The visible front of a robot vacuum's dirt bin, by which the owner unlatches and pulls it out. 50,000 a year.

Datum: the robot's upright centre axis and the floor.

- Body: radius 160 at height 19, leaning in by 0.6°.
- Opening in the body: 276.5 mm wide below, 275.6 above, top edge at 62.8.
- Drip tray beneath: rim at 20.3, with a central notch 77.4 wide that narrows to 69 at height 11.5.
- Bin: PC, flat back 130 from the axis at height 51, leaning by 0.6° towards the axis below. Ears for latch and lid stand on it from height 49 up, as far as 46 to each side, and reach 138 from the axis. Their gussets start at height 41 and end 45.7 to each side, root radii included.
- Latch: 29 wide, height 45 to 61, corners 4.5; it is pressed down 3 mm. Its 5 mm coil spring stands at height 36.5, 152.5 from the axis.
- Two panes, 17.7 x 14.2 x 1, against the bin's back, centred 71 to each side at height 33.5.
- Fingers must get a hold; the full bin weighs about 5 N.
- Permanent joint, washable.

The front must follow the body, reach back to a flat bin and join it for good. I mould it in PC like the bin, so the two can be welded. As drawn, though, the faces that meet the bin are plain flats, which ultrasound does not weld reliably. Before the mould is cut they need a ridge 0.5 mm high with a 60° tip, round the floor of the finger recess and close round each pane's rebate.

A curved skin, 2.5 mm thick, fills the opening with about 0.4 to 0.6 mm of gap at top and sides. A tongue at the bottom fills the tray's notch.

All recesses run straight back, so the mould opens along them without slides. The middle one, 47 x 19 mm and about 28 mm deep, takes the fingertips. Its walls reach the bin's back, and with those of two side pockets they carry the pull from skin to bin. Their roots at the skin have 1 mm radii.

Each side pocket has a sloping shelf and a 16 x 11.9 mm window, rebated behind so that the pane is trapped against the bin.

The latch's opening is 29.4 mm wide and runs from 42 to 61 mm, so its edges stop the latch both ways. A small collar on the roof of the finger recess, open towards the bin, holds the spring.

The part in build123d (millimetres):

```python
"""Bin fascia."""

from math import radians, tan
from build123d import *

WALL = 2.5
THIN = 2
DRAFT = 0.6  # degrees
LEAN = tan(radians(DRAFT))
PLAY = 0.2
CORNER = 1  # radius of inside corners between walls
FAR = 200  # beyond every outline
SIDES = (-1, 1)  # left, right
BODY_R, HEIGHT = 160, 73
BUMPER_Z = 19.2  # height at which the body's radius is BODY_R
BAY_HALF = 137.8
BIN_BACK = -130
BIN_RIM = 51
BIN_TOP = 62.4
TRAY_Z = 7
TRAY_TOP = 20.3
TONGUE, TONGUE_Z = (38.7, 34.5), 11.5
FASCIA_END = -79  # its ends run out in a land behind the edges of the body's opening
GRIP_HALF, GRIP_Z = 23.5, (15.5, 34.5)
POCKET_X, POCKET_Z, SHELF_X, SHELF_Y, PANE_X, PANE_Z = (47.5, 83), (26.3, 42.5), 56, -135.5, (63, 79), (27.6, 39.5)
LATCH_W = 29
LATCH_Z = (45, 61)
LATCH_R = 4.5
LATCH_TRAVEL = 3
LATCH_MID = 152.5


def rect(x0, x1, y0, y1, radius=0):
    with BuildSketch() as sketch:
        with Locations(((x0 + x1) / 2, (y0 + y1) / 2)):
            Rectangle(abs(x1 - x0), abs(y1 - y0))
        if radius:
            fillet(sketch.vertices(), radius)
    return sketch.sketch


def dots(diameter, *spots):
    with BuildSketch() as sketch:
        with Locations(*(spots or [(0, 0)])):
            Circle(diameter / 2)
    return sketch.sketch


def outline(corners, radius=0):
    clockwise = sum(a[0] * b[1] - a[1] * b[0] for a, b in zip(corners, [*corners[1:], corners[0]])) < 0
    with BuildSketch() as sketch:
        Polygon(*(corners[::-1] if clockwise else corners), align=None)
        if radius:
            fillet(sketch.vertices(), radius)
    return sketch.sketch


def twin(corners, radius=0):
    """The outline through the corners of its right half and their mirror images."""
    return outline([*corners, *((-x, y) for x, y in reversed(corners))], radius)


def bar(a, b, width):
    """A slot between two centres."""
    with BuildSketch() as sketch:
        SlotCenterPoint(((a[0] + b[0]) / 2, (a[1] + b[1]) / 2), b, width)
    return sketch.sketch


def inset(shape, amount):
    with BuildSketch() as sketch:
        add(shape)
        offset(amount=-amount, kind=Kind.INTERSECTION)
    return sketch.sketch


def drafted(sketch, z0, z1, draft=DRAFT, on=Plane.XY):
    """The sketch extruded from z0 to z1, narrowing on the way."""
    solids = [Solid.extrude(face, (0, 0, z1 - z0)) for face in sketch.faces()]
    if draft:
        walls = [[face for face in solid.faces() if abs(face.normal_at().Z) < 0.5] for solid in solids]
        solids = [solid.draft(faces, Plane.XY, draft if z1 > z0 else -draft) for solid, faces in zip(solids, walls)]
    return on.offset(z0) * Part(Compound(solids).wrapped)


def pad(sketch, z0, z1, draft=DRAFT, on=Plane.XY):
    add(drafted(sketch, z0, z1, draft, on))


def cut(sketch, z0, z1, draft=DRAFT, on=Plane.XY):
    add(drafted(sketch, z0, z1, draft, on), mode=Mode.SUBTRACT)


def rounded(room, mouth, radius=CORNER):
    """The room with all its corners rounded, but for those at the level of its mouth."""
    return room.solid().fillet(radius, [edge for edge in room.edges() if abs(edge.center().Z - mouth) > 0.01])


def pocket(sketch, mouth, floor, draft=DRAFT, radius=CORNER, on=Plane.XY):
    add(on * rounded(drafted(sketch, mouth, floor, draft), mouth, radius), mode=Mode.SUBTRACT)


def turned(section, centre=(0, 0)):
    """The section (radius, z) revolved about an upright axis; its seam lies at the back."""
    solid = revolve((Plane.XZ * section).faces(), Axis.Z, mode=Mode.PRIVATE)
    return Location((*centre, 0), (0, 0, -90)) * solid


def skin_r(z):
    return BODY_R - (z - BUMPER_Z) * LEAN


def skin(z0, z1, inner, outer):
    """A ring that follows the side wall, between two distances from its outer face."""
    return turned(outline([(skin_r(z0) + inner, z0), (skin_r(z0) + outer, z0), (skin_r(z1) + outer, z1), (skin_r(z1) + inner, z1)]))


LATCH_SPRING = (5, 0.4, LATCH_Z[0] - GRIP_Z[1] - THIN)


def tub_back(z):
    return BIN_BACK + (BIN_RIM - z) * LEAN


inner, back = BODY_R - WALL, -BIN_BACK
grip = rect(-GRIP_HALF, GRIP_HALF, *GRIP_Z, 3)
face = twin([(TONGUE[1] - PLAY, TONGUE_Z + PLAY), (TONGUE[0] - PLAY, TRAY_TOP + PLAY), (BAY_HALF - 0.1, TRAY_TOP + PLAY), (BAY_HALF - 0.5, BIN_TOP)])
with BuildPart() as fascia:
    add(skin(TRAY_Z, HEIGHT, -WALL, 0) & drafted(face, -FASCIA_END, FAR, 0, Plane.XZ))
    walls = Sketch() + [inset(grip, -THIN), *(rect(side * (POCKET_X[0] - THIN), side * (POCKET_X[1] + THIN), POCKET_Z[0] - THIN, POCKET_Z[1] + THIN, 4) for side in SIDES)]
    add(drafted(walls, BODY_R, back - 1, DRAFT, Plane.XZ) & drafted(dots(2 * inner + 2), 0, HEIGHT, 0))
    fillet(fascia.edges(Select.NEW), CORNER)  # where the pockets' walls meet the back of the skin
    cut(outline([(tub_back(0), 0), (tub_back(BIN_RIM), BIN_RIM), (-120, BIN_RIM), (-120, 0)]), -88, 88, 0, Plane.YZ)
    pocket(grip, BODY_R + 1, back + THIN, on=Plane.XZ)
    for side in SIDES:  # pockets, each with a sloping shelf and a sight window
        pocket(rect(side * POCKET_X[0], side * POCKET_X[1], *POCKET_Z, 2.2), BODY_R, back + WALL, on=Plane.XZ)
        low, (x0, x1) = POCKET_Z[0], POCKET_X
        shelf = [(x1, SHELF_Y, low), (SHELF_X, SHELF_Y, low + 2.2), (x0, -151.5, low), (SHELF_X, BIN_BACK - 1, low + 2.3), (x1, BIN_BACK - 1, low + 0.1), (x0, BIN_BACK - 1, low + 0.4)]
        ConvexPolyhedron([(side * x, y, z) for x, y, top in shelf for z in (top, low - 0.8)], align=None)
        cut(rect(side * PANE_X[0], side * PANE_X[1], *PANE_Z, 1.5), back - 1, back + 4, 0, Plane.XZ)
        cut(rect(side * (PANE_X[0] - 1.3), side * (PANE_X[1] + 1.3), PANE_Z[0] - 1.3, PANE_Z[1] + 1.3, 1), back - 1, back + 1.1, 0, Plane.XZ)
    cut(rect(-LATCH_W / 2 - PLAY, LATCH_W / 2 + PLAY, LATCH_Z[0] - LATCH_TRAVEL, LATCH_Z[1], LATCH_R), LATCH_MID, FAR, 0, Plane.XZ)
    seat = rect(-4.3, 4.3, -inner - 0.5, -LATCH_MID + 2) - bar((0, -LATCH_MID), (0, -140), LATCH_SPRING[0] + 0.4)
    pad(seat, GRIP_Z[1] + 1, GRIP_Z[1] + THIN + 2.2, 0)  # seat of the latch spring

result = fascia.part
```
